A guide rail and a gear rack must run straight along a welded hollow beam that is straight only to 2 mm. Design the middle one of three bars that carry them. Datum: rail axis at mid-length; y is up; mm.

- The beam's face is flat up to y 34; its top is at y 50.
- Rail: 34 wide, M8 screws every 80 from x ±40. At rest it takes 6.7 kN downward through two blocks, each 112 long. When the brakes stop the machine, one block may press down with 10 kN.
- Rack: 29 × 29, its back at y 42, teeth up. M8 screws at y 51, every 125 from x ±62.5. Pins of 8 at y 51, x 0 and ±500.
- Rack peak thrust: 2.95 kN. It also presses 1.1 kN down and 1.0 kN square to the beam's face, inward or outward with the direction of thrust.
- Blocks clear the rail's base plane by 7.5.
- Neighbouring bars begin at x ±968.

Make 60 a year.

The beam's error has to be machined out after welding. I start from 20 mm S235 flat. Its shoulders finish at 17.5 mm, so 2.5 mm of stock covers the 2 mm error. The floors finish at 14.5 mm, enough for M8 threads.

One shoulder lies directly below the rail and carries the weight. Under the heavier block it sees 10,000 / (112 × 3) = 30 MPa. The other lies below the rack's back and takes the tooth pressure. Both are 3 mm high, so the blocks pass with 4.5 mm to spare.

The bar is 100 mm wide, from y −30 to 70, and reaches past the beam's flat to carry the rack. The overhang is stressed to about 15 MPa if 100 mm of length shares the tooth load.

At 1,932 mm long it leaves 2 mm to each neighbour. Pin holes are reamed together with the rack.

The part in CadQuery (millimetres):

```python
"""Middle X seat."""

import cadquery as cq

RAIL_W = 34
RAIL_PITCH = 80
RAIL_SCREW = 8
SEAT_T = 14.5
SHOULDER = 3
SEAT_JOINT = 2
DOWEL_GRIP = 0.02
RACK_SCREW = 8
RACK_SCREW_PITCH = 125
RACK_SCREW_Y = 9
RACK_PINS = 500
RACK_PIN_D = 8
X_RAIL_L = 5120
X_RAIL_X = 240
X_RACK_L, X_RACK_X, X_RACK_Y = 5000, 250, 42
X_SEAT_L = 1934
# edges and lands lie across the travel; the lands are the reference shoulders of rail and rack
X_SEAT_EDGES = (-30, 70)
X_SEAT_LANDS = [(-30, -RAIL_W / 2), (24, X_RACK_Y)]


def row(length, pitch):
    count = round(length / pitch)
    return [(k - (count - 1) / 2) * pitch for k in range(count)]


def seat_spots(length, pitch, y):
    """The spots of a row along the whole beam that fall on the middle seat."""
    return [(x, y) for x in row(length, pitch) if abs(x) < X_SEAT_L / 2]


def bar(low, high, t):
    return (
        cq.Workplane("XY", origin=(0, low, -SEAT_T))
        .box(X_SEAT_L - SEAT_JOINT, high - low, t, centered=(True, False, False))
    )


rack_l = X_RACK_L + 2 * X_RACK_X
rack_y = X_RACK_Y + RACK_SCREW_Y

rail = seat_spots(X_RAIL_L + 2 * X_RAIL_X, RAIL_PITCH, 0)
screws = seat_spots(rack_l, RACK_SCREW_PITCH, rack_y)
pins = seat_spots(rack_l, RACK_PINS, rack_y)

flat = bar(*X_SEAT_EDGES, SEAT_T)
for low, high in X_SEAT_LANDS:
    flat = flat.union(bar(low, high, SEAT_T + SHOULDER))

# The pin holes are reamed through rack and seat together, once the lengths are butted against the shoulder.
top = cq.Workplane("XY")
flat = (
    flat
    .copyWorkplane(top).pushPoints(rail).hole(RAIL_SCREW)
    .copyWorkplane(top).pushPoints(screws).hole(RACK_SCREW)
    .copyWorkplane(top).pushPoints(pins).hole(RACK_PIN_D - DOWEL_GRIP)
)

result = flat
```
